Our boat's diesel tank has two openings in its top: one takes the filler's cap, the other the fuel pick-up. Both bought caps screw on an M64 × 2 male thread, seal on the neck's upper end with a flat gasket, and reach 15 mm down over it. They are 78 mm across.

The tank's top is 3 mm aluminium sheet with a 52 mm hole; take its upper face and the hole's centre as datum. The pick-up's tubes must pass through the full hole. The neck becomes a permanent, fuel-tight part of the tank, which is tested at 20 kPa. With two a tank we need 20 a year.

The neck has to be welded to an aluminium top and carry a clean thread, so I turn it from 6061-T6 tube in one chucking. Pressure hardly matters: 20 kPa on the 52 mm bore lifts a cap with 42 N.

What matters is keeping the weld away from the thread. The lowest 12 mm is a plain collar, 70 mm across, welded round its foot. Above it a relief, 4 mm long and 61 mm across, gives the threading tool its run-out. The M64 × 2 thread follows, up to a total height of 34 mm. A cap's skirt ends 19 mm above the tank, so it stays 7 mm clear of the collar and the gasket always seats first.

The bore is 52 mm throughout, flush with the tank's hole. That leaves 4.5 mm of wall at the relief. The top edge has a 1.5 mm chamfer to start the cap.

The model, in FreeCAD:

```python
"""Tank neck. M64 x 2, for the filler cap and for the pick-up's ring."""

import FreeCAD as App
import Part
from FreeCAD import Vector

NECK_D = 64
NECK_BORE = 52
NECK_H = 34
NECK_COLLAR = 70


def turned(profile):
    """A profile of (radius, height) revolved about the Z axis."""
    points = [Vector(radius, 0, height) for radius, height in profile]
    face = Part.Face(Part.makePolygon(points + points[:1]))
    return face.revolve(Vector(0, 0, 0), Vector(0, 0, 1), 360)


NECK_SEAT = 12
NECK_RELIEF = 4

r, bore = NECK_D / 2, NECK_BORE / 2
neck = turned([(bore, 0), (NECK_COLLAR / 2, 0), (NECK_COLLAR / 2, NECK_SEAT), (r - 1.5, NECK_SEAT), (r - 1.5, NECK_SEAT + NECK_RELIEF), (r, NECK_SEAT + NECK_RELIEF),
               (r, NECK_H - 1.5), (r - 1.5, NECK_H), (bore, NECK_H)])

result = neck
Part.show(result)
```
